A flying tracked robot carries its batteries and electronics on this floor. Datum: the floor's centre, x across, y to the rear, mm.

- Side walls: 1 mm thick, inner faces x ±79, slotted for tabs 120, 190 and 170 long at y −205, −29 and 178. The body is 612 long.
- Rails under both edges, 15 wide, M3 at x ±73, y ±66.5, ±77.5, ±132.5, ±143.5 and ±260.
- Two 1 mm bulkheads at y −138 and 72, each with 36 mm tabs at x ±41.
- Battery trays, M3 at x ±50, y −113, 47, 97.5 and 257.5. Each carries 5 kg, at 5 g in a hard landing.
- Electronics posts, M3 at x ±58, y −266 and −156.
- Tube clamps fill the corners beyond x ±47 and y ±285.
- Cooling air enters under an 86 × 20 filter centred at y −287.

Two are needed a year.

A tray presses with 5 kg × 5 g = 245 N. Between the rails the sheet spans 128 mm. Treated as a strip 180 mm long, 1 mm sheet sees about 130 MPa, well under the 500 or so at which 7075-T6 yields. The rails do the stiffening, so the floor stays flat: one laser-cut blank, anodised black.

Its body is 158 mm wide. Three tabs a side stand out 1 mm and end flush with the walls' outer faces; they place the walls.

At each end the corners are cut away from y ±283, which leaves a tongue 92 mm wide that passes between the tube clamps with 1 mm to spare each side. Two 36 × 12 slots at the front let in air, and both lie under the filter.

The bulkheads' slots are 1.2 mm wide for 1 mm tabs. All screw holes are 3.4 mm.

CAD program (FreeCAD, mm):

```python
"""Floor."""

import math

import FreeCAD as App
import Part
from FreeCAD import Vector

ROTOR_Y = 300
M3_CLEAR = 3.4
WALL = 1
BODY_X = 80
INSIDE_X = BODY_X - WALL
BAR_Y = (-138, 78)  # the roof's cross bars: the front bulkhead stands under one, the roof rib under the other
BULKHEAD_Y = (BAR_Y[0], 72)  # the low rear bulkhead parts the two battery bays
SLOT_PLAY = 0.2
FLOOR_TABS = [(-205, 120), (-29, 190), (178, 170)]  # middle and length
BULKHEAD_TABS = [(-41, 36), (41, 36)]
BLOCK_W = 12
BLOCK_T = 10
BLOCK_X = INSIDE_X - BLOCK_W / 2
FOOT_BLOCK_Y = [y + k * (WALL + BLOCK_T) / 2 for y in BULKHEAD_Y for k in (-1, 1)]
RAIL_END_Y = 260
RAIL_HOLES = sorted(k * y for k in (-1, 1) for y in (*FOOT_BLOCK_Y, RAIL_END_Y))  # alike from both ends
INLET_X = 21
INLET_Y = -287
INLET = (36, 12)
COLLAR_L = 32
TRAY_Y = (-33, 177.5)
TRAY_SCREWS = (100, 160)
STACK_Y = -211
STACK_POSTS = (116, 110)


def grid(w, h):
    return [(i * w / 2, j * h / 2) for i in (-1, 1) for j in (-1, 1)]


def rounded(corners):
    """A polygon through (x, y, radius of that corner)."""
    points = [Vector(x, y, 0) for x, y, radius in corners]
    ends = []  # where the outline enters and leaves each corner, and the middle of its arc
    for i, (x, y, radius) in enumerate(corners):
        p = points[i]
        if not radius:
            ends.append((p, None, p))
            continue
        a = (points[i - 1] - p).normalize()
        b = (points[(i + 1) % len(points)] - p).normalize()
        half = a.getAngle(b) / 2
        reach = radius / math.tan(half)
        middle = p + (a + b).normalize() * (radius / math.sin(half) - radius)
        ends.append((p + a * reach, middle, p + b * reach))
    edges = []
    for i, (enter, middle, leave) in enumerate(ends):
        edges.append(Part.LineSegment(ends[i - 1][2], enter).toShape())
        if middle is not None:
            edges.append(Part.Arc(enter, middle, leave).toShape())
    return Part.Face(Part.Wire(edges))


def holes(points, d):
    return [Part.makeCylinder(d / 2, WALL, Vector(x, y, 0)) for x, y in points]


def slot(x, y, spacing, width):
    """A slot along x, with its end centres spacing apart."""
    s, r = spacing / 2, width / 2
    edges = [
        Part.LineSegment(Vector(x - s, y - r, 0), Vector(x + s, y - r, 0)),
        Part.Arc(Vector(x + s, y - r, 0), Vector(x + s + r, y, 0), Vector(x + s, y + r, 0)),
        Part.LineSegment(Vector(x + s, y + r, 0), Vector(x - s, y + r, 0)),
        Part.Arc(Vector(x - s, y + r, 0), Vector(x - s - r, y, 0), Vector(x - s, y - r, 0)),
    ]
    return Part.Face(Part.Wire([e.toShape() for e in edges])).extrude(Vector(0, 0, WALL))


def slots(places, width=WALL + SLOT_PLAY):
    """Slots for tabs: (x, y, length of the tab)."""
    return [slot(x, y, length + SLOT_PLAY, width) for x, y, length in places]


def with_tabs(body, tabs):
    """Adds tabs (x, y, length, height) to a plate's edges."""
    boxes = [Part.makeBox(2 * height, length, WALL, Vector(x - height, y - length / 2, 0)) for x, y, length, height in tabs]
    return body.multiFuse(boxes).removeSplitter()


tongue, notch = INSIDE_X - COLLAR_L - 1, ROTOR_Y - 17
end = [(INSIDE_X, notch, 0), (tongue, notch, 2), (tongue, ROTOR_Y, 2), (-tongue, ROTOR_Y, 2), (-tongue, notch, 2), (-INSIDE_X, notch, 0)]
outline = rounded(end + [(-x, -y, r) for x, y, r in end])
floor = with_tabs(outline.extrude(Vector(0, 0, WALL)), [(k * INSIDE_X, y, length, WALL) for k in (-1, 1) for y, length in FLOOR_TABS])

cuts = slots([(x, y, length) for y in BULKHEAD_Y for x, length in BULKHEAD_TABS])
cuts += holes([(k * BLOCK_X, y) for k in (-1, 1) for y in RAIL_HOLES], M3_CLEAR)
cuts += holes([(x, tray + y) for tray in TRAY_Y for x, y in grid(*TRAY_SCREWS)], M3_CLEAR)
cuts += holes([(x, STACK_Y + y) for x, y in grid(*STACK_POSTS)], M3_CLEAR)
# cooling air comes in here, and leaves above the upper tubes
cuts += [slot(x, INLET_Y, INLET[0] - INLET[1], INLET[1]) for x in (-INLET_X, INLET_X)]

result = floor.cut(cuts)
Part.show(result)
```
